While a robot's arm is over an injection press, the press may close only if two inductive switches report that the arm is raised, and this part is the target they see. It rides on the arm's aluminium tube, on a corner 18 mm thick. The switches are 12 mm in diameter, one 24 mm above the other, and respond to steel within 4 mm; their position along their own axis can be set. Both must be on over the top 120 mm of the stroke and stay on if the arm runs some 30 mm past its end. It carries no load beyond its own weight and the arm's acceleration. Fifty a year are needed, for a hall with oil mist.

The switches look for steel, so S235 is enough, zinc-plated against rust.

The length adds up from the task: 120 mm of stroke, 24 mm between the switches, and about 33 mm in hand past the top, rounded to 180 mm. If it were only 144 mm long, the lower switch would drop out as soon as the arm overran.

The section is 20 x 20 mm. That leaves 4 mm either side of a 12 mm switch, so small side errors don't matter. It also holds the aluminium tube 20 mm behind the target face, far outside the switches' range.

A bright square bar has these faces as bought. It is sawn to length and drilled for two countersunk M6 screws, 120 mm apart. Their heads lie flush, so nothing stands out toward the switch tips.

The model, in CadQuery:

```python
"""Height cam. It rides on the arm's tube itself, which hangs on a belt, so the switches lose it if the belt lets go."""

import cadquery as cq

UP_CAM_W, UP_CAM_Z = 20, (230, 410)  # the switches see it over the top 120 of the arm's stroke
CLEAR = {3: 3.4, 4: 4.5, 5: 5.5, 6: 6.6, 8: 9, 10: 11, 12: 13.5, 16: 17.5, 20: 22}

UP_CAM_HOLES = [(0, -60), (0, 60)]

bar = (
    cq.Workplane("XY", origin=(0, -UP_CAM_W, 0))
    .box(UP_CAM_W, UP_CAM_W, UP_CAM_Z[1] - UP_CAM_Z[0], centered=(True, False, True))
    .faces("<Y")
    .workplane()
    .pushPoints(UP_CAM_HOLES)
    .cskHole(CLEAR[6], 2.24 * 6, 90)
)

result = bar
```
